- The face on which a robot's tools are mounted, and changed often.
- Tool side: ISO 9409-1-80-6-M8. Six M8 on an 80 mm circle, an 8 H7 dowel hole on the same circle, a 50 H7 recess and a 100 h8 rim.
- Robot side: the output of the last gear unit, with six M6 threads on a 36 mm circle and a 20 H7 centring bore, free for 3.5 mm before a grease cap.
- That output lies 8 mm down inside the unit's fixed housing, in a 66.6 mm opening. The tool face must stand 22 mm ahead of the output.
- The joint's zero must be readable against a line on the housing.
- Payload 35 kg, up to 110 N·m of bending at rest and 215 N·m at the peak of the drive that tilts the wrist, peak torque 137 N·m.
- Oil mist; 600 a year.

Both sides are round and must share one axis, so this is a turned part. C45 stands up to M8 threads that are used at every tool change.

From the back, a 19.97 mm spigot, 3 mm long, centres it in the output and stops short of the grease cap. A 62 mm hub then passes through the 66.6 mm opening with 2.3 mm all round. It is 10 mm long against the opening's 8, so the turning rim clears the housing by 2 mm.

The rim is 12 mm thick. The M8 threads and the dowel hole go right through it, outside the hub, which gives 1.5 diameters of thread. But the fixed housing, 95 mm across, stands only 2 mm behind them: a tool screw that reaches 14 mm in bottoms on it, jams the joint and leaves the tool loose. The drawing and the robot's manual therefore limit the tool's screws and dowel to 12 mm of reach into the flange, which ends them flush with the rim's back at most.

The six M6 screws go in from the front, through counterbores in the floor of the 6.5 mm deep recess, so their heads stay below the tool's spigot. There is also a 12 mm centre bore. A 3 mm notch in the rim's back edge marks zero.

The part in CadQuery (millimetres):

```python
"""Tool flange. z = 0 is the tool face and +z points to the tool; the gear unit's output lies at z = -22."""

import cadquery as cq

WRIST = 100
LEAD_IN = 0.5
SLIP = 0.03  # a pilot is this much under its H7 bore

J6_OUTPUT_AT = 44
J6_OUTPUT_BORE = 20  # in the gear unit's output: centres the tool flange; a cap deeper in it shuts the grease in
WRIST_FACE = 34
TOOL_DOWEL, TOOL_RECESS, TOOL_RIM = (40, 0), 50, 100
FLANGE_BACK = WRIST_FACE + J6_OUTPUT_AT - WRIST

START = FLANGE_BACK - 3
PILOT_R = (J6_OUTPUT_BORE - SLIP) / 2
HUB_R = 62 / 2
RIM_R = (TOOL_RIM - SLIP) / 2
BORE_R = 12 / 2
RECESS_R = TOOL_RECESS / 2

# The (radius, z) corners of the turned blank, with a lead-in on each standing edge
profile = [
    # outside
    (PILOT_R - LEAD_IN, START),
    (PILOT_R, START + LEAD_IN),
    (PILOT_R, FLANGE_BACK),
    (HUB_R - LEAD_IN, FLANGE_BACK),
    (HUB_R, FLANGE_BACK + LEAD_IN),
    (HUB_R, -12),
    (RIM_R - LEAD_IN, -12),
    (RIM_R, -12 + LEAD_IN),
    (RIM_R, -LEAD_IN),
    (RIM_R - LEAD_IN, 0),
    # inside
    (RECESS_R + LEAD_IN, 0),
    (RECESS_R, -LEAD_IN),
    (RECESS_R, -6.5),
    (BORE_R + LEAD_IN, -6.5),
    (BORE_R, -6.5 - LEAD_IN),
    (BORE_R, START + LEAD_IN),
    (BORE_R + LEAD_IN, START),
]
flange = cq.Workplane("XZ").polyline(profile).close().revolve(360, (0, 0, 0), (0, 1, 0))

# reducer screw holes, counterbored from the floor of the recess
flange = (
    flange.copyWorkplane(cq.Workplane("XY", origin=(0, 0, -6.5)))
    .polarArray(18, 0, 360, 6)
    .cboreHole(6.6, 11, 6.5)
)

# zero notch: a witness notch, 3 wide and 1.5 deep, in the rim
flange = (
    flange.copyWorkplane(cq.Workplane("XY", origin=(0, 0, -12)))
    .pushPoints([(TOOL_RIM / 2 + 2, 0)])
    .slot2D(4 + 3, 3)
    .cutBlind(5)
)

# Note for the drawing and the manual: the tool's screws and dowel reach 12 into the flange at most, as the fixed housing stands 2 behind these open holes
# tool threads
flange = flange.copyWorkplane(cq.Workplane("XY")).polarArray(40, 30, 360, 6).hole(8)
# dowel hole
flange = flange.copyWorkplane(cq.Workplane("XY")).pushPoints([TOOL_DOWEL]).hole(8)

result = flange
```
